To tell a controller that a capacitor's drive is home, something on the travelling nut must block a light beam. The upper face of the nut's flange at home is the datum, and the boss rises 4.5 mm above it. The beam is 1 mm in diameter, its centre 0.95 mm above the datum and 12.5 mm from the axis, and it crosses a slot 2.5 mm wide in a housing of 22 mm bore and 31 mm outside diameter. The nut has a 21 mm flange, a 9 mm boss and two M2 screws 7 mm from the axis, on a line at right angles to the slot's direction. The part must be dark over the whole beam at home, clear it within two 1 mm turns, and never touch the slot over 25 mm of travel. Make 1,500 a year.

A flat washer with one tab does the job, laser cut from stainless 304 sheet and tumbled, with no bends to set. The sheet's thickness is the shutter: 1.9 mm centred on a 1 mm beam leaves 0.45 mm to spare on each side. The beam is therefore fully dark up to 0.45 mm of lift and fully clear at 1.45 mm, within two turns.

The tab reaches 13.8 mm from the axis, 0.8 mm past the beam, and stays inside the housing's 15.5 mm radius. It is 1.9 mm wide and runs in the slot with 0.3 mm on each side.

The disc matches the nut's 21 mm flange and clears the housing's bore by 0.5 mm. A 9.3 mm hole clears the boss, and the nut's own screws clamp it through two 2.2 mm holes, which also centre it and set the tab's direction.

CAD program (OpenSCAD, mm):

```openscad
// Flag. Its tab runs free in the housing's slot, and covers the beam from 0.45 before the home stop.

$fn = 96;

NUT_D = 21;
SCREW_CLEAR = 2.2;
NUT_SCREW_R = 7;
NUT_SCREW_ANGLES = [90, 270];
FLAG_T = 1.9;
FLAG_W = 1.9;
FLAG_REACH = 13.8;
FLAG_BORE = 9.3;

linear_extrude(height = FLAG_T)
    difference() {
        union() {
            circle(d = NUT_D);
            translate([-FLAG_REACH, -FLAG_W / 2])
                square([FLAG_REACH, FLAG_W]);
        }
        circle(d = FLAG_BORE);
        for (a = NUT_SCREW_ANGLES)
            rotate(a)
                translate([NUT_SCREW_R, 0])
                    circle(d = SCREW_CLEAR);
    }
```
